A robot charges itself by backing onto a dock with two sprung contacts. This block holds the robot's two contacts in its rear panel and insulates them. Depths are from the panel's inner screw bosses, outward positive.

- Panel window: 84 × 20 mm with round ends; the panel's face is at 12.7 mm beside the contacts.
- Bosses: one each side, 59 mm from the middle, for 2.9 mm tapping screws from inside.
- Contacts: 50 mm apart, heads 15 mm in diameter and 4 high, on M6 studs 20 mm long. Each stud also takes two 3 mm nuts and a 0.8 mm cable terminal behind the block.
- The heads must stay behind the panel's face.
- 15 A at up to 60 V; the dock pushes and rubs.
- 1,200 a year.

The block must insulate, stay true under the dock's push and be cheap to cut. Acetal does all three and is milled from strip in two set-ups, without a mould.

A nose of 83 × 19 mm fills the panel's window with 0.5 mm all round and stands 10 mm out. Behind it a 3 mm flange, 130 mm long, lies against the bosses and has 3.4 mm holes at ±59 mm. The dock's push thus goes into the flange's two screws.

Each contact has a 6.2 mm hole and a seat of 15.5 mm, 2 deep, which steadies its head. The head's face then lies at 12 mm, 0.7 behind the panel's. The stud passes through 11 mm of plastic. Nuts and terminal take 6.8 more, and 2.2 mm of thread remains. The heads are 35 mm apart, edge to edge, so a dropped screw cannot easily bridge them.

The model, in CadQuery:

```python
"""Contact block."""

import cadquery as cq

PANEL_BOSS_X = 59
CHARGE_WINDOW = (84, 20)
CHARGE_PITCH = 50
CLEARANCE = {3: 3.4, 4: 4.5, 5: 5.5, 6: 6.6, 8: 9}
PANEL_EAR_T = 3
BLOCK_NOSE = 10
BLOCK_L = 130
CONTACT_SINK = 2
CONTACT_HOLE, CONTACT_SEAT = 6.2, 15.5

nose = (
    cq.Workplane("XY")
    .slot2D(CHARGE_WINDOW[0] - 1, CHARGE_WINDOW[1] - 1)
    .extrude(BLOCK_NOSE)
)

block = (
    cq.Workplane("XY")
    .slot2D(BLOCK_L, CHARGE_WINDOW[1] - 1)
    .extrude(-PANEL_EAR_T)
    .union(nose)
    .faces(">Z")
    .workplane(origin=(0, 0, BLOCK_NOSE))
    .pushPoints([(-CHARGE_PITCH / 2, 0), (CHARGE_PITCH / 2, 0)])
    .cboreHole(CONTACT_HOLE, CONTACT_SEAT, CONTACT_SINK)
    .faces("<Z")
    .workplane(origin=(0, 0, -PANEL_EAR_T))
    .pushPoints([(-PANEL_BOSS_X, 0), (PANEL_BOSS_X, 0)])
    .hole(CLEARANCE[3])
)

result = block
```
